Three gears on the flank of a robot's wrist run in oil and need a lid that holds the oil in any attitude and survives knocks. Taking the largest arc's centre on the flat joint face as datum, the face is bounded by arcs of 143 mm radius at 0 and 92 mm at x = −342, with 26 M8 threads 15 mm inside its edge; the gears are 164 mm across at 0, 176 mm at x = −166 and 80 mm at x = −290, their outer faces stand 48 mm off the joint, and a screw head over the middle one reaches 60.5 mm. Oil goes in and out through M12 × 1.5 plugs in the lid, mass at the wrist costs payload, and 1,500 lids a year are needed.

Light, oil-tight and knock-proof at 1,500 a year points to aluminium A356 cast in a metal die, then faced and drilled.

The outline follows the joint face, 577 × 286 mm. The sides rise 45 mm with a draft of about 2.4°, so the casting leaves the die. A broad bevel then runs up to a flat top 74 mm above the joint. Inside, the roof lies at 63 mm and clears the highest screw head by 2.5 mm. The roof is 11 mm thick, and 6 mm under a shallow round recess in its top.

The rim is 26 mm thick because the screws run through it. Their heads sit in 19 mm counterbores, where nothing can strike them, and clamp 32 mm of metal. Such long screws stretch more and keep the joint tight. Two plugs sit on flat spot faces, with bosses behind them for the thread, one 34 mm above the long centre line and one 92 mm below it, so oil can be filled and drained as the wrist is turned.

The lower plug needs a wider boss than the upper one. Its 28 mm spot face lies 59 mm above the joint, where the inside of the roof reaches 61.5 mm, and would overhang a boss like the upper one by 1.4 mm, so the cutter would open a slit into the oil space along about a third of the rim. This boss therefore widens to 38 mm from the roof down to 5 mm below the spot face: that leaves 5 mm of metal round and under the cut, and stays 6 mm above the gears.

The model, in CadQuery:

```python
"""Oval cover. The origin lies 135 mm behind the datum on the joint face, which is at y = -135; the lid rises toward -y, and +z is above its long centre line."""

from math import acos, cos, pi, sin
import cadquery as cq

STOCK = 3  # on the machined faces of castings
CLEAR = {8: 9}
PLUG_M = 12


def belt(circles, height, inset=0):
    """The edges that run anticlockwise round two circles (x, z, radius), at a height toward -y."""
    (x0, _, r0), (x1, _, r1) = circles
    r0, r1 = r0 - inset, r1 - inset
    lean = pi - acos((r0 - r1) / (x0 - x1))

    def arc(x, r, angles):
        return [cq.Vector(x + r * cos(a), -height, r * sin(a)) for a in angles]

    a = arc(x0, r0, (-lean, 0, lean))
    b = arc(x1, r1, (lean, pi, -lean))
    return [
        cq.Edge.makeThreePointArc(*a),
        cq.Edge.makeLine(a[2], b[0]),
        cq.Edge.makeThreePointArc(*b),
        cq.Edge.makeLine(b[2], a[0]),
    ]


def turned(at, low, high, fillet):
    """A round body widening toward -y between two corners (radius, height), its inner rim rounded."""
    (r0, h0), (r1, h1) = low, high
    return (
        cq.Workplane("XY", origin=at)
        .polyline([(0, -h0), (r0, -h0), (r1, -h1), (0, -h1)])
        .close()
        .revolve(360, (0, 0, 0), (0, 1, 0))
        .faces(">Y")
        .edges()
        .fillet(fillet)
    )


def bores(points, height, d, depth):
    """Flat-bottomed holes at points (x, z), from a height back toward the joint face."""
    return cq.Workplane("XZ", origin=(0, -height, 0)).pushPoints(points).circle(d / 2).extrude(-depth)


def along(circles, inset, count, first=0):
    """Points (x, z) evenly spaced round an outline, so far inside it."""
    edges = belt(circles, 0, inset)
    total = sum(e.Length() for e in edges)
    points = []
    for k in range(count):
        run = total * (k + first) / count
        for edge in edges:
            if run <= edge.Length():
                p = edge.positionAt(run / edge.Length())
                points.append((p.x, p.z))
                break
            run -= edge.Length()
    return points


OVAL = [(0, 0, 143), (-342, 0, 92)]
WRIST_HALF = 135
OVAL_SCREWS = along(OVAL, 15, 26, 0.5)
OVAL_DOWELS = [p for k, p in enumerate(along(OVAL, 15, 26)) if k in (2, 7, 17, 18)]
OVAL_EAVES, OVAL_TOP, OVAL_GRIP = 180, 209, 32
OVAL_FACE = [(4, 0, 80), (-336, 0, 52)]
OIL_5 = [(-196, 6 - OVAL_TOP, 34), (-34, 15 - OVAL_TOP, -92)]


def oval_dome(inset, eaves, top, start):
    """Straight sides to the eaves, then a broad bevel up to a flat face."""
    rows = [belt(OVAL, start, inset), belt(OVAL, eaves, inset + 2), belt(OVAL_FACE, top, inset / 8)]
    dome = cq.Solid.makeLoft([cq.Wire.assembleEdges(row) for row in rows], True)
    return (
        cq.Workplane(obj=dome)
        .edges()
        .filter(lambda e: abs(e.startPoint().y - e.endPoint().y) < 0.01 and e.Center().y < -start - 1)
        .fillet(8)
    )


skin = (
    oval_dome(0, OVAL_EAVES, OVAL_TOP, WRIST_HALF - STOCK)
    .cut(turned((4, 0, 0), (64, OVAL_TOP - 5), (71, OVAL_TOP + 1), 3))
)
for at, r in (((-250, 0, 0), 26), ((-146, 0, 30), 20)):
    skin = skin.cut(turned(at, (r, OVAL_TOP - 2), (r + 5, OVAL_TOP + 1), 2))

room = oval_dome(26, OVAL_EAVES + 5, OVAL_TOP - 11, WRIST_HALF - STOCK - 1)
for p in OIL_5:
    room = room.cut(turned(p, (11, -12), (14, 10), 3))
room = room.cut(turned(OIL_5[1], (19, -5), (20, 10), 2))  # the lower spot face cuts deeper than the roof's inside

casting = skin.cut(room)

# joint face
casting = casting.cut(
    cq.Workplane("XY", origin=(-146, -WRIST_HALF, 0)).box(610, STOCK + 2, 310, centered=(True, False, True))
)

# screws and their counterbores
casting = casting.cut(bores(OVAL_SCREWS, WRIST_HALF + OVAL_GRIP + 2, CLEAR[8], OVAL_GRIP + 2))
casting = casting.cut(bores(OVAL_SCREWS, OVAL_TOP - 10, 19, OVAL_TOP - 10 - WRIST_HALF - OVAL_GRIP))

# jacking counterbores
casting = casting.cut(bores(OVAL_DOWELS, OVAL_TOP - 10, 13, 22))

# plug faces and oil plugs
for x, y, z in OIL_5:
    casting = casting.cut(bores([(x, z)], 16 - y, 28, 16))
    casting = casting.cut(bores([(x, z)], -y, PLUG_M, 15))

# accessory holes
casting = casting.cut(bores([(-98, 42), (-98, -42), (-118, 8), (-152, -8)], OVAL_TOP, 6, 5))

result = casting
```
